Fingers and trouser legs must be kept out of the end stops of an exoskeleton's knee. Please design the guard.

Datum: knee axis on the inner face of the turning hub, which is 55 mm in diameter with an M4 thread at its centre. Measure inward, toward the wearer. The fixed gear housing is 82 mm across; its face lies at −7.5 mm, and its two stop lugs, which stand outside a 62 mm circle, reach to +10. Four flutes, cut in to 72.5 mm across, run back from that face, and the arm sweeps over two of them. The hub's arm is 34 mm wide, starts 21 mm from the axis and spans −5 to +26. Two ribs stand on the hub's rim, between 48 and 55 mm diameter, up to +10.5; they run from the arm to 12 mm past the axis.

The guard turns with the arm through 120° and must touch nothing fixed. A neighbouring cover leaves it a round space of 88 mm. It carries no load but knocks, outdoors. We need 200 a year.

The guard turns with the arm, so I let the arm drive it: a cup with an opening that fits arm and ribs with 0.3 mm of play all round. It can't rotate on the hub, and one M4 screw at the centre is enough.

The cup is 83.6 mm inside, which clears the housing's 82 mm by 0.8 mm a side. Its rim laps over the housing's face by 1 mm, so that a finger can't get in between where the housing is round. At the four flutes it can: they leave 5.55 mm inside the rim, enough for a fingertip or a fold of cloth, which the arm can then nip against a flute's end. The guard can't close that gap itself, because a lip inside its rim would strike the lugs. So I'm asking the housing's designer to start the flutes 3 mm behind the face, at −10.5, and to have them milled from the side. That leaves a band 82 mm across, which reaches 2 mm past the rim, and the gap there is 0.8 mm too. Only at the arm, where the rim has to be open to slide over it, do 2.5 mm remain between arm and housing. That's too little for a finger, but a thin fold of cloth could still get in, so turn the first guard by hand against loose trouser cloth before you order the rest. The guard mustn't be fitted to a housing without this band. The floor passes 1 mm beyond the lugs. With 1.3 mm walls it measures 86.2 mm outside.

The hub's face lies deeper than that floor, so the middle is dished, 58 mm wide, down to the hub, and the ribs stand inside the dish.

A dished cup with rib-shaped slots would need a mould or a lot of milling. Sintered PA12 gives it in one step at 200 a year, and is tough enough for knocks.

CAD program (FreeCAD, mm):

```python
"""Knee stop cover. The knee axis is z, and inward, toward the wearer, is -z; the hub's inner face, the brief's zero, lies at z = -38.5."""

import FreeCAD as App
import Part
from FreeCAD import Vector
from math import sqrt

FLANGE_D = 55
HOUSING_Z = -31
HUB_Z = -38.5
LUG_Z = -48.5
STOP_COVER_BORE, STOP_COVER_WALL, STOP_COVER_LAP, STOP_COVER_DISH = 83.6, 1.3, 1, 58
CORNER = 3.3
ARM_ROOT = 21
HEAD_END = 56
HEAD_WIDTH = 34
HEAD_RIB_START, HEAD_RIB_BORE = -12, 48  # two ribs on the hub's rim, which run into its arm
CLEARANCE = {2: 2.4, 2.5: 2.9, 3: 3.4, 4: 4.5, 5: 5.5, 6: 6.6, 8: 9, 10: 11}  # ISO 273


def arc(centre, a, b):
    """The shorter arc from a to b."""
    middle = (a - centre + b - centre).normalize() * (a - centre).Length
    return Part.Arc(a, centre + middle, b).toShape()


def line(a, b):
    return Part.LineSegment(a, b).toShape()


def head_ribs(gap, blend=6.5):
    """The plan of the arm and its two ribs, grown by the gap."""
    outer, inner = FLANGE_D / 2, HEAD_RIB_BORE / 2
    flank = HEAD_WIDTH / 2 + gap
    root = ARM_ROOT - gap
    corner_x = ARM_ROOT - CORNER
    corner_y = sqrt((inner - CORNER) ** 2 - corner_x ** 2)
    blend_y = HEAD_WIDTH / 2 + blend
    blend_x = sqrt((outer + blend) ** 2 - blend_y ** 2)
    origin = Vector(0, 0, 0)

    sides = []
    for side in (1, -1):
        blend_centre = Vector(blend_x, side * blend_y, 0)
        corner_centre = Vector(corner_x, side * corner_y, 0)
        # corners of the rib's free end
        tip_out = Vector(HEAD_RIB_START, side * sqrt(outer ** 2 - HEAD_RIB_START ** 2), 0)
        tip_in = Vector(HEAD_RIB_START, side * sqrt(inner ** 2 - HEAD_RIB_START ** 2), 0)

        p0 = Vector(HEAD_END, side * flank, 0)
        p1 = Vector(blend_x, side * flank, 0)
        p2 = blend_centre * ((outer + gap) / (outer + blend))
        p3 = tip_out * ((outer + gap) / outer)
        p4 = tip_out - Vector(gap, 0, 0)
        p5 = tip_in - Vector(gap, 0, 0)
        p6 = tip_in * ((inner - gap) / inner)
        p7 = corner_centre * ((inner - gap) / (inner - CORNER))
        p8 = Vector(root, side * corner_y, 0)
        sides.append([
            line(p0, p1),
            arc(blend_centre, p1, p2),
            arc(origin, p2, p3),
            arc(tip_out, p3, p4),
            line(p4, p5),
            arc(tip_in, p5, p6),
            arc(origin, p6, p7),
            arc(corner_centre, p7, p8),
        ])
    root_edge = line(Vector(root, corner_y, 0), Vector(root, -corner_y, 0))
    end_edge = line(Vector(HEAD_END, -flank, 0), Vector(HEAD_END, flank, 0))
    # once round the outline, end to end
    return Part.Face(Part.Wire(sides[0] + [root_edge] + sides[1][::-1] + [end_edge]))


def turned(section):
    """A turned section as (radius, z)."""
    points = [Vector(r, 0, z) for r, z in section]
    face = Part.Face(Part.makePolygon(points + points[:1]))
    return face.revolve(Vector(0, 0, 0), Vector(0, 0, 1), 360)


def disc(d, z0, z1):
    return Part.makeCylinder(d / 2, z1 - z0, Vector(0, 0, z0))


def stop_cover(rim, back, seat, arm):
    """A cup that turns with the arm, which keys it, and shuts both end stops in; seat: the face that it is screwed to."""
    bore, wall, dish = STOP_COVER_BORE, STOP_COVER_WALL, STOP_COVER_DISH
    r, chamfer = bore / 2, 0.6
    cover = turned([
        (r, rim),
        (r + wall, rim),
        (r + wall, back - wall + chamfer),
        (r + wall - chamfer, back - wall),
        (0, back - wall),
        (0, back),
        (r, back),
    ])
    cover = cover.fuse(disc(dish + 2 * wall, back, seat)).removeSplitter()
    cover = cover.cut(disc(dish, back - wall, seat - wall))
    slot = arm.translated(Vector(0, 0, back - wall - 1)).extrude(Vector(0, 0, rim - back + wall + 2))
    cover = cover.cut(slot)
    cover = cover.cut(disc(CLEARANCE[4], seat - wall, seat))
    return cover.removeSplitter()


arm = head_ribs(0.3)

result = stop_cover(HOUSING_Z + STOP_COVER_LAP, LUG_Z - 1, HUB_Z, arm)
Part.show(result)
```
